- Closes the spare port at the back of a coolant header until someone needs it.
- The port: 3/4-16 UNF to ISO 11926, 12 mm deep and open to the coolant behind, mouth 20.7 mm with a 15 degree seal cone 2.5 mm deep, in a flat seat of 28 mm diameter.
- Seal available: O-ring 16.36 x 2.2.
- Pressure 10 bar, 15 at proof; water-glycol at 60 °C.
- The fitter already carries a 36 mm spanner for the hose fitting.
- Room: 45 mm out from the seat; a bracket's edge lies 26 mm below the port's axis.
- 1,000 a year, two to a set.

Nothing moves here, so the plug is one solid piece of stainless 304, sawn from 36 mm hexagon bar and turned. The hexagon takes the spanner that the fitter already has. Its corners, turned to about 40 mm across, pass the bracket with almost 6 mm to spare.

The stud is 11 mm long, so it ends 1 mm inside the port. Behind the shoulder a 16.7 mm neck carries the O-ring, which the port's cone squeezes.

About three and a half full threads engage. At proof pressure they hold about 500 N (1.5 MPa on the mouth's 337 mm²), a light load for this thread. The head is 36 mm long.

The model, in OpenSCAD:

```openscad
// Port plug.

$fn = 96;

PORT_THREAD = 19.05;
PORT_CONE = 2.5;
PORT_NECK = 16.7;
PORT_STUD = 11;

// From the shoulder at z = 0 to the tip: seal neck, thread, chamfer.
function stud(thread, cone, neck, length) =
    let (step = (thread - neck) / 2, neck_l = cone + 0.5)
    [
        [neck, 0],
        [neck, -neck_l],
        [thread, -neck_l - step],
        [thread, step - length],
        [neck, -length]
    ];

// The chamfered outline of a hexagon, from z1 down to z0.
function hex_blank(across, z0, z1) = [
    [across - 1, z1],
    [1.12 * across, z1 - 1.5],
    [1.12 * across, z0 + 1.5],
    [across - 1, z0]
];

PLUG_HEX = 36;
PLUG_L = 36;
PLUG_OUTSIDE = concat(
    hex_blank(PLUG_HEX, 0, PLUG_L),
    stud(PORT_THREAD, PORT_CONE, PORT_NECK, PORT_STUD)
);

// Revolves a list of [diameter, z] about the z axis.
module turned(profile) {
    rotate_extrude()
        polygon(concat(
            [[0, profile[0][1]]],
            [for (p = profile) [p[0] / 2, p[1]]],
            [[0, profile[len(profile) - 1][1]]]
        ));
}

// The hexagon bar that a turned piece is made from.
module hexagon(across) {
    cylinder(h = 200, d = across / cos(30), center = true, $fn = 6);
}

intersection() {
    turned(PLUG_OUTSIDE);
    hexagon(PLUG_HEX);
}
```
